- Covers one cylinder of a twin vacuum pump and keeps incoming air apart from exhaust.
- Datum: middle of its lower face; x points to the other head, y to the back, z up.
- Valve plate below: 7 mm inlet port at (0, -19), 6 mm exhaust port at (4, 17). The exhaust valve stands 3.2 mm high from x = -20 to 9.
- Four M5 screws on 66 x 66; a 2 mm locating pin at (33, 26.8).
- Two 14 mm tubes with O-rings lead to the other head, 147 mm away centre to centre: inlet at y = -17.5, exhaust at y = 17.5, both at z = 13.5.
- An inlet hose (G1/4) comes from the front, an exhaust silencer (G1/4) from the outboard end.
- The other head faces it, turned half round; one casting tool should serve both. Its valve plate is not turned: the ports there lie as they do here, inlet in front and exhaust behind.
- Up to 1 bar across its walls, about 90 °C.
- 20,000 a year.

Two chambers, four connections and cooling in one part call for die casting, in A380. Both chambers open to the lower face, so a plain core forms them.

A bent wall, 5 mm wide, divides them. It wraps the inlet chamber round the front port and front tube, and leaves the rest to the exhaust. Turned half round over a plate that is not, the two chambers trade duties, and the same layout still joins inlet to inlet, so one tool makes both heads; only the machining differs.

The lower face is milled, with a 2.5 x 1.5 mm groove that follows rim and wall for one moulded gasket.

The tube sockets are 14 mm across and 7 deep, with a flared mouth for the O-rings. The side boss is faced at y = -43, over 20 mm across, as a G1/4 seal needs. The silencer's port goes into the outboard end, at y = -17.5, where the exhaust chamber reaches round.

Walls are about 3.2 mm; low ribs on top shed heat.

CAD program (FreeCAD, mm):

```python
"""Left head."""

import math
import FreeCAD as App
import Part
from FreeCAD import Vector

BORE = 60
STOCK = 0.5  # on the die castings
G14 = 13.157
G14_DRILL = 11.8
FLANGE_R = 42.5
SCREW_XY, EAR_R, EAR_BLEND = 33, 6, 4
HEAD_SCREW_HOLE = 5.5
PIN_AT = (33, 26.8)
PIN_HOLE = 2.5
PIN_DEPTH = 2.8
BASE_T, EAR_T, DOME_R, TOP_R, TOP_Z, DOME_BLEND, HEAD_WALL = 5, 6, 41.5, 30, 24, 3, 3.2
PORT_Z, GALLERY_Y, GALLERY_R, GALLERY_END, SIDE_BOSS_R, SIDE_BOSS_END = 13.5, 17.5, 10, 42, 10.3, 43
PORT_MOUTH, BOSS_STOCK = 13.6, 0.6
RIB_PITCH, RIB_W, RIB_TOP, RIB_LENGTHS, RIB_FIELD = 7.7, 2.4, 26, (38, 62, 58, 58, 58, 62, 38), 20
CHAMBER_R, DIVIDER_X, DIVIDER_Y, DIVIDER_BEND, DIVIDER_W = 35.5, -14, 6, 8, 5
GASKET_R = 39
GROOVE_W = 2.5
GROOVE_DEPTH = 1.5
TUBE_D, TUBE_BORE, SOCKET_L, PORT_TAP_L, PORT_DRILL_L = 14, 9, 7, 19, 21.5  # bore and depths
PORT_CORE_D, PORT_CORE_L = 11, 6.5
HEAD_SCREWS = [(x, y) for x in (-SCREW_XY, SCREW_XY) for y in (-SCREW_XY, SCREW_XY)]
GALLERY_ENDS = [((x, 0), y) for x in (-1, 1) for y in (-GALLERY_Y, GALLERY_Y)]
ORIGIN, X_AXIS, Z_AXIS = Vector(0, 0, 0), Vector(1, 0, 0), Vector(0, 0, 1)


def slope(length, angle):
    return length * math.tan(math.radians(angle))


def polygon(points):
    """A closed wire in XY: points are (x, y); a third number rounds that corner."""
    corners = []
    for k, (x, y, *radius) in enumerate(points):
        corner = Vector(x, y, 0)
        if not radius:
            corners.append([corner])
            continue
        r = radius[0]
        before = (Vector(*points[k - 1][:2], 0) - corner).normalize()
        after = (Vector(*points[(k + 1) % len(points)][:2], 0) - corner).normalize()
        half = before.getAngle(after) / 2
        run = r / math.tan(half)
        middle = corner + (before + after).normalize() * (r / math.sin(half) - r)
        corners.append([corner + before * run, middle, corner + after * run])
    edges = []
    for last, corner in zip(corners[-1:] + corners, corners):
        edges.append(Part.LineSegment(last[-1], corner[0]).toShape())
        if len(corner) == 3:
            edges.append(Part.Arc(*corner).toShape())
    return Part.Wire(edges)


def rectangle(length, width, z):
    x, y = length / 2, width / 2
    return Part.makePolygon([Vector(-x, -y, z), Vector(x, -y, z), Vector(x, y, z), Vector(-x, y, z), Vector(-x, -y, z)])


def slot(length, width, y, z):
    r = width / 2
    x = length / 2 - r
    return Part.Wire([
        Part.LineSegment(Vector(-x, y - r, z), Vector(x, y - r, z)).toShape(),
        Part.Arc(Vector(x, y - r, z), Vector(x + r, y, z), Vector(x, y + r, z)).toShape(),
        Part.LineSegment(Vector(x, y + r, z), Vector(-x, y + r, z)).toShape(),
        Part.Arc(Vector(-x, y + r, z), Vector(-x - r, y, z), Vector(-x, y - r, z)).toShape(),
    ])


def loft(bottom, top):
    return Part.makeLoft([bottom, top], True, True)


def turned(points):
    """A solid of revolution: points are (r, z) about Z; a third number rounds that corner."""
    section = Part.Face(polygon(points)).rotated(ORIGIN, X_AXIS, 90)
    return section.revolve(ORIGIN, Z_AXIS, 360)


def head_outline(inset, z):
    """The flange with its four ears, drawn in by the inset."""
    ear = math.sqrt(2) * SCREW_XY
    r, w, blend = FLANGE_R - inset, EAR_R - inset, EAR_BLEND + inset
    reach = FLANGE_R + EAR_BLEND
    centre = Vector(math.sqrt(reach**2 - (EAR_R + EAR_BLEND) ** 2), EAR_R + EAR_BLEND, 0)
    inward = centre * (-1 / reach)
    middle = centre + (inward + Vector(0, -1, 0)).normalize() * blend
    upper = [Vector(ear, w, 0), Vector(centre.x, w, 0), middle, centre * (r / reach)]
    lower = [Vector(p.x, -p.y, 0) for p in upper]
    foot = upper[3]
    quarter = [
        Part.Arc(lower[3], lower[2], lower[1]).toShape(),
        Part.LineSegment(lower[1], lower[0]).toShape(),
        Part.Arc(lower[0], Vector(ear + w, 0, 0), upper[0]).toShape(),
        Part.LineSegment(upper[0], upper[1]).toShape(),
        Part.Arc(upper[1], upper[2], upper[3]).toShape(),
        Part.Arc(foot, Vector(r / math.sqrt(2), r / math.sqrt(2), 0), Vector(foot.y, foot.x, 0)).toShape(),
    ]
    edges = [edge.rotated(ORIGIN, Z_AXIS, angle) for angle in (45, 135, 225, 315) for edge in quarter]
    return Part.Wire(edges).translated(Vector(0, 0, z))


def divider_ends(r):
    """Where the two legs of the wall between the chambers meet a circle."""
    return (math.sqrt(r**2 - DIVIDER_Y**2), DIVIDER_Y), (DIVIDER_X, -math.sqrt(r**2 - DIVIDER_X**2))


def divider(width, r):
    first, last = divider_ends(r)
    w = width / 2
    return polygon([
        (first[0], DIVIDER_Y + w),
        (DIVIDER_X - w, DIVIDER_Y + w, DIVIDER_BEND + w),
        (DIVIDER_X - w, last[1]),
        (DIVIDER_X + w, last[1]),
        (DIVIDER_X + w, DIVIDER_Y - w, DIVIDER_BEND - w),
        (first[0], DIVIDER_Y - w),
    ])


def gasket_groove(width, depth):
    ring = Part.makeCylinder(GASKET_R + width / 2, depth).cut(Part.makeCylinder(GASKET_R - width / 2, depth))
    wall = Part.Face(divider(width, GASKET_R - 0.1)).extrude(Vector(0, 0, depth))
    return ring.fuse(wall).removeSplitter()


def arch(r, length, y, lean):
    """A boss round a port along X, whose flanks run down to the head's face."""
    waist = (r * math.cos(math.radians(lean)), PORT_Z + r * math.sin(math.radians(lean)))
    base = waist[0] + slope(waist[1] + STOCK, lean)
    a = Vector(-length, y - waist[0], waist[1])
    b = Vector(-length, y - base, -STOCK)
    c = Vector(-length, y + base, -STOCK)
    d = Vector(-length, y + waist[0], waist[1])
    top = Vector(-length, y, PORT_Z + r)
    flanks = [Part.LineSegment(p, q).toShape() for p, q in ((a, b), (b, c), (c, d))]
    section = Part.Face(Part.Wire(flanks + [Part.Arc(d, top, a).toShape()]))
    return section.extrude(Vector(2 * length, 0, 0))


def head_chambers():
    """The two rooms on either side of the dividing wall."""
    roof = TOP_Z - HEAD_WALL
    rooms = turned([(0, -STOCK), (CHAMBER_R + 1, -STOCK), (CHAMBER_R + 1, 8), (TOP_R - 2, roof, 2), (0, roof)])
    galleries = [arch(GALLERY_R - HEAD_WALL, CHAMBER_R, y, 3) for y in (-GALLERY_Y, GALLERY_Y)]
    side = arch(SIDE_BOSS_R - HEAD_WALL - 0.3, CHAMBER_R + 2, 0, 3).rotated(ORIGIN, Z_AXIS, 90)
    rooms = rooms.multiFuse([*galleries, side]).removeSplitter()
    rooms = rooms.common(Part.makeCone(CHAMBER_R, CHAMBER_R - slope(TOP_Z, 2.2), TOP_Z, Vector(0, 0, -STOCK)))
    wall = loft(
        divider(DIVIDER_W - 2 * slope(STOCK, 2.2), GASKET_R).translated(Vector(0, 0, -STOCK)),
        divider(DIVIDER_W + 2 * slope(roof, 2.2), GASKET_R).translated(Vector(0, 0, roof)),
    )
    return rooms.cut(wall)


def port_face(way, y):
    """The mouth of a port on a gallery's end (x) or on a side boss (y); z points out of it."""
    mouth = Vector(way[0] * GALLERY_END, way[1] * SIDE_BOSS_END + y, PORT_Z)
    return App.Placement(mouth, App.Rotation(Z_AXIS, Vector(way[0], way[1], 0)))


def port_core(way, y):
    """The galleries' ends are cored blind, and drilled through only where they are used."""
    r = PORT_CORE_D / 2
    core = turned([(0, BORE), (r, BORE), (r, 1), (r - slope(PORT_CORE_L, 2), -PORT_CORE_L, 1), (0, -PORT_CORE_L)])
    return core.transformed(port_face(way, y).toMatrix())


def head_casting():
    """One casting serves both ends; the right one is turned half round."""
    galleries = [arch(GALLERY_R, GALLERY_END + 1, y, 2) for y in (-GALLERY_Y, GALLERY_Y)]
    side = arch(SIDE_BOSS_R, SIDE_BOSS_END + 1, 0, 2).rotated(ORIGIN, Z_AXIS, 90)
    length, width = 2 * (GALLERY_END + BOSS_STOCK), 2 * (SIDE_BOSS_END + BOSS_STOCK)
    lean = slope(TOP_Z + 1, 0.6)
    block = loft(rectangle(length, width, -STOCK), rectangle(length - 2 * lean, width - 2 * lean, TOP_Z + 1 - STOCK))
    bosses = side.multiFuse(galleries).removeSplitter().common(block)

    flange = loft(head_outline(0, -STOCK), head_outline(slope(BASE_T + STOCK, 2), BASE_T))
    ears = [Part.makeCone(EAR_R - 0.4, EAR_R - 0.6, EAR_T - BASE_T, Vector(x, y, BASE_T)) for x, y in HEAD_SCREWS]
    dome = turned([(0, BASE_T), (DOME_R, BASE_T), (TOP_R, TOP_Z, DOME_BLEND), (0, TOP_Z)])

    # cooling ribs round a plain field
    root, rib_w = TOP_Z - 3, RIB_W + 0.8
    lean = slope(RIB_TOP - root, 6)
    ribs = []
    for k, length in enumerate(RIB_LENGTHS):
        y = (k - 3) * RIB_PITCH
        ribs.append(loft(slot(length, rib_w, y, root), slot(length - 2 * lean, rib_w - 2 * lean, y, RIB_TOP)))
    field = loft(rectangle(RIB_FIELD, RIB_FIELD, root), rectangle(RIB_FIELD + 2 * lean, RIB_FIELD + 2 * lean, RIB_TOP))
    ribs = Part.makeCompound(ribs).cut(field)

    head = flange.fuse(bosses).removeSplitter()
    head = head.multiFuse([*ears, dome]).removeSplitter()
    head = head.fuse(ribs).removeSplitter()

    rough_groove = turned([(GASKET_R - 0.9, -STOCK), (GASKET_R + 0.9, -STOCK), (GASKET_R + 0.8, GROOVE_DEPTH - 0.4), (GASKET_R - 0.8, GROOVE_DEPTH - 0.4)])
    return head.cut([head_chambers(), rough_groove, *(port_core(*end) for end in GALLERY_ENDS)])


# the inlet in the front boss, the outlet at a gallery's end
HEAD_PORTS = [((0, -1), 0), ((-1, 0), -GALLERY_Y)]

# the whole boss is faced: ISO 1179-1 asks for 20 across
faced = Part.makeBox(2 * BORE, 2 * BORE, BORE, Vector(-GALLERY_END, -SIDE_BOSS_END, 0))
head = head_casting().common(faced)

cuts = [Part.makeCylinder(HEAD_SCREW_HOLE / 2, EAR_T, Vector(x, y, 0)) for x, y in HEAD_SCREWS]
cuts.append(Part.makeCylinder(PIN_HOLE / 2, PIN_DEPTH, Vector(*PIN_AT, 0)))
cuts.append(gasket_groove(GROOVE_W, GROOVE_DEPTH))

# sockets for the tubes
r = TUBE_D / 2
socket = turned([(0, 1), (r + slope(2, 30), 1), (r, -1), (r, -SOCKET_L), (TUBE_BORE / 2, -SOCKET_L), (TUBE_BORE / 2, -PORT_DRILL_L), (0, -PORT_DRILL_L)])
for y in (-GALLERY_Y, GALLERY_Y):
    cuts.append(socket.transformed(port_face((1, 0), y).toMatrix()))

mouth, r, drill = PORT_MOUTH / 2, G14 / 2, G14_DRILL / 2
tapped = turned([(0, 0), (mouth, 0), (r, r - mouth), (r, -PORT_TAP_L), (drill, -PORT_TAP_L), (drill, -PORT_DRILL_L), (0, -PORT_DRILL_L)])  # G1/4
for way, y in HEAD_PORTS:
    cuts.append(tapped.transformed(port_face(way, y).toMatrix()))

result = head.cut(cuts).removeSplitter()
Part.show(result)
```
